A pegged roller presses dents into soil in passing trays. It turns on a fixed axle, whose height is set by screws and then clamped.

Measured from the axle's middle, the same on both sides:
- Ball bearing 20 x 42 x 12 mm, from 138 to 150 mm. It goes on from the end and must not creep on the axle.
- Upright M6 setting screw through the axle at 170 mm.
- Slide plate with a 16 mm hole, from 192.1 to 200 mm. The axle must not turn in it.
- M8 clamping knob on the axis. Its stud reaches 13.6 mm inward from the slide's outer face and must pull the slide, not the axle, against an upright.

The soil pushes up with 300 N, shared by the bearings. Wet peat. 60 axles a year.

The diameters step down from the middle, so everything goes on from the ends. The body is 25 mm and gives each bearing a 2.5 mm shoulder. The seats are 20.01 mm, a light press that stops creep. Beyond them the axle drops to 19 mm, so the bearing slides freely until it reaches its seat.

Each end is a 16.04 mm pin, pressed 0.04 mm tight into its slide against a shoulder. It stops 0.5 mm inside the slide's outer face, so the knob clamps the slide alone. M8 threads 16 mm deep take the studs.

The setting screws run in M6 cross threads. There, with the slides clamped, 150 N x 26 mm = 3,900 N mm acts on about 312 mm³ of section, or 13 MPa.

I turn the axle from C45 bright bar. It is far stronger than the load needs, but the bearing bore and the threads set the diameters. Zinc plating resists the wet peat.

CAD program (CadQuery, mm):

```python
"""Dibbler axle, from its middle. It is drawn along z, and the upright setting screws run along y."""

import cadquery as cq

NEAR, FAR = -1, 1
SIDES = (NEAR, FAR)
STOUT = 7.94
PITCH = {3: 0.5, 4: 0.7, 5: 0.8, 6: 1, 8: 1.25, 10: 1.5, 12: 1.75, 16: 2, 36: 1.5}
BORE = 20
CAB_W = 400
HALF = CAB_W / 2
DIBBLER_L = 280
DIBBLER_END = 10
JACK_Y = 170
AXLE_HALF, AXLE_PIN = HALF - STOUT, 16
BALL_BEARING = (20, 42, 12)  # 6004, sealed


def tapped(d, top, depth):
    """Blind threads: the core drill goes three pitches deeper."""
    core = d - PITCH[d]
    bottom = top - depth - 3 * PITCH[d]
    return turned([
        (0, top),
        (d / 2, top),
        (d / 2, top - depth),
        (core / 2, top - depth),
        (core / 2, bottom),
        (0, bottom - 0.3 * core),
    ])


def turned(profile):
    """Revolves (radius, height) points about the z axis."""
    return cq.Workplane("XZ").polyline(profile).close().revolve(360, (0, 0), (0, 1))


def make_dibbler_axle():
    face = DIBBLER_L / 2 + DIBBLER_END
    shoulder, seat = face - BALL_BEARING[2], BALL_BEARING[0] / 2 + 0.005  # k5
    pin, end = AXLE_PIN / 2 + 0.02, HALF - 0.5  # 0.04 tight in its slide
    half = [(12.5, shoulder), (seat, shoulder), (seat, face), (9.5, face + 2), (9.5, AXLE_HALF), (pin, AXLE_HALF), (pin, end - 1), (pin - 0.3, end), (0, end)]
    thread = tapped(8, end, 16)
    screws = (
        cq.Workplane("XZ")
        .pushPoints([(0, s * JACK_Y) for s in SIDES])
        .circle(6 / 2)
        .extrude(BORE, both=True)
    )
    return (
        turned([*((r, -z) for r, z in half[::-1]), *half])
        .cut(thread)
        .cut(thread.mirror("XY"))
        .cut(screws)
    )


result = make_dibbler_axle()
```
